We need the piece that brings high-purity gas, including ammonia and silane, from a metal-gasket joint into a gauge's bellows. Measure from the crest of its sealing bead, toward the gauge.

The bead lies on a 7.85 mm circle and bites a gasket 11.9 x 5.6 x 0.7 mm. A captive nut surrounds the piece: bore 12.9 mm, then an inward shoulder at 4.8 with a 9.1 mm hole. It must turn freely, and pulls the piece toward the gasket by another 0.18 mm after finger tight. The gauge's base has an 8.6 mm hole from 9 to 10.5 and is welded on at 10.5.

The bellows' neck, 8 mm inside and 0.05 mm thick, is welded on at 10.8. A plunger inside it, with a flat end 5.6 mm across, must be stopped at 10.5. Gas pressure reaches 0.26 MPa. 3,000 a year.

The piece carries the gas and is welded, so it is 316L, turned from bar and electropolished. Bead and bore are cut in one chucking, so the seal runs true.

The bead is a 1 mm radius arc standing 0.4 mm proud of an 11.4 mm head. Behind it a 12.65 mm collar, from 2.8 to 4.8, takes the nut's pull and still turns in the 12.9 mm bore. The 8.9 mm neck passes the nut's 9.1 mm hole and ends in a shoulder at 9, which sets the base. From there an 8.56 mm tail goes through the base.

The gas bore is a plain 4.6 mm, with no pockets. In the last 0.3 mm it opens to 8 mm. That leaves a lip 0.28 mm thick, thin enough to melt together with the bellows' fine neck, and a floor at 10.5 that stops the plunger.

The part in build123d (millimetres):

```python
"""Gland."""

from build123d import *

P_LOW = -0.1
P_HIGH = 0.2
SWEEP = 270
LEAD, OVERRUN = 2.2, 0.2  # plunger's stroke for a full turn of the gauge's pointer; stroke from each end of the scale to its stop
TURN_LOW = SWEEP * P_LOW / (P_HIGH - P_LOW)
TURN_HIGH = TURN_LOW + SWEEP
RISE = LEAD / 360  # mm of stroke a degree
STROKE_OUT = TURN_HIGH * RISE + OVERRUN
SLIP = 0.04
EDGE = 0.2
DEPTH = 19
LIP_T = 0.5
SEAL_GAP = 1.2
WINDOW_T = 1
SPACER_H = 1.4
DIAL_T = 0.8
BEAD_D = 7.85
BEAD_H = 0.4
BEAD_W = 1.6
GAS_BORE = 4.6
HEAD_D, HEAD_L, COLLAR_D, COLLAR_END, NECK_D, TUBE_D, BEAD_TO_BASE = 11.4, 2.8, 12.65, 4.8, 8.9, 8.6, 11
PAD_H = 2
BELLOWS_ID = 8
BELLOWS_L = 8.6
WELD_LIP_H = 0.3
BOSS_H = 0.6
LEAF_T = 0.6
ROOF_T = 1.3
ROOM_H = 1
SEAT_L = 6
FLANGE_T = 0.45
FLANGE_STEP = 0.15
Z_BEAD = -BEAD_TO_BASE
Z_WINDOW = DEPTH - LIP_T - SEAL_GAP - WINDOW_T
Z_FACE = Z_WINDOW - SPACER_H
Z_DIAL = Z_FACE - DIAL_T
Z_FRAME = Z_DIAL - ROOF_T - ROOM_H
Z_SEAT = Z_FRAME - STROKE_OUT - SEAT_L
Z_BOSS = Z_SEAT + SEAT_L - FLANGE_T - FLANGE_STEP - LEAF_T
Z_BELLOWS = Z_BOSS - BOSS_H - WELD_LIP_H - BELLOWS_L
GLAND_L = Z_BELLOWS - Z_BEAD
UP = (Align.CENTER, Align.CENTER, Align.MIN)


def rod(d, z0, z1, mode=Mode.ADD):
    with Locations((0, 0, z0)):
        Cylinder(d / 2, z1 - z0, align=UP, mode=mode)


def bore(d, z0, z1):
    rod(d, z0, z1, Mode.SUBTRACT)


def rims(part, *places):
    """The round edges at these (diameter, height)."""
    return [e for e in part.edges().filter_by(GeomType.CIRCLE) for d, z in places if abs(2 * e.radius - d) + abs(e.arc_center.Z - z) < 1e-4]


with BuildPart() as gland:
    with BuildSketch(Plane.XZ):
        with BuildLine():
            bead = ThreePointArc(((BEAD_D - BEAD_W) / 2, BEAD_H), (BEAD_D / 2, 0), ((BEAD_D + BEAD_W) / 2, BEAD_H))
            Line(bead @ 1, bead @ 0)
        make_face()
    revolve(axis=Axis.Z)
    rod(HEAD_D, BEAD_H, HEAD_L)
    rod(COLLAR_D, HEAD_L, COLLAR_END)
    rod(NECK_D, COLLAR_END, BEAD_TO_BASE - PAD_H)
    rod(TUBE_D - SLIP, COLLAR_END, GLAND_L)
    chamfer(rims(gland, (HEAD_D, BEAD_H), (COLLAR_D, HEAD_L), (COLLAR_D, COLLAR_END)), EDGE)
    bore(GAS_BORE, 0, GLAND_L)
    bore(BELLOWS_ID, GLAND_L - WELD_LIP_H, GLAND_L)  # leaves a thin lip for the bellows' neck

result = gland.part
```
